- Joins a swivel castor to the lower end of a post under a 308 kg floor-cleaning robot.
- Above: a solid steel post, 40 x 40 mm, centred on the castor's swivel axis.
- Below: the castor's top plate, 100 x 85 x 3 mm, with four 9 mm holes at 80 x 60 mm about the same axis. M8 screws, 12 mm long, come from below.
- Load: up to 1,470 N upward, the castor's limit. The wheel trails 38 mm behind the swivel axis and can point any way.
- Wet floor with detergent; the castor is changed in service, with no access from above.
- 300 a year.

The castor must come off from below, so the threads belong in this part. I make it a laser-cut S235 plate, 8 mm thick, with four tapped M8 holes at 80 x 60 mm. The thickness gives one screw diameter of thread, and the 12 mm screws fill it after passing the castor's 3 mm plate.

The outline is 100 x 85 mm with 8 mm corners, so the castor's plate is backed all over. The trailing wheel tips the plate with 1,470 N × 38 mm = 56 N·m. Over the 80 mm pitch that is 700 N, and with half of the upward load 1,435 N, along one pair of screws, 20 mm outside the post's face. Across 85 mm of 8 mm plate this bends with about 32 MPa, so no ribs are needed.

The plate is welded to the post and powder coated with the frame, threads masked. There is also a 12 mm hole in the middle.

CAD program (FreeCAD, mm):

```python
"""Castor foot."""

import FreeCAD as App
import Part
from FreeCAD import Vector

SIDES = (-1, 1)  # both ways from the middle, along x and along y
CASTOR_HOLES = (80, 60)
CASTOR_PLATE = (100, 85)
FOOT_T = 8


def drilled(thickness, *groups):
    """Round holes as cylinders: each group is (diameter, spots)."""
    return [
        Part.makeCylinder(d / 2, thickness, Vector(x, y, 0))
        for d, spots in groups
        for x, y in spots
    ]


def rounded_block(length, width, radius, thickness):
    """A block centred on the origin in x and y, with its upright edges rounded."""
    block = Part.makeBox(length, width, thickness, Vector(-length / 2, -width / 2, 0))
    upright = [e for e in block.Edges if e.BoundBox.ZLength > thickness / 2]
    return block.makeFillet(radius, upright)


def plate(shape, thickness, *holes):
    """A flat piece from its blank and its groups of holes."""
    if holes:
        shape = shape.cut(drilled(thickness, *holes))
    return shape


def grid(dx, dy, centre=(0, 0)):
    return [(centre[0] + i * dx / 2, centre[1] + j * dy / 2) for i in SIDES for j in SIDES]


result = plate(rounded_block(*CASTOR_PLATE, 8, FOOT_T), FOOT_T, (8, grid(*CASTOR_HOLES)), (12, [(0, 0)]))
Part.show(result)
```
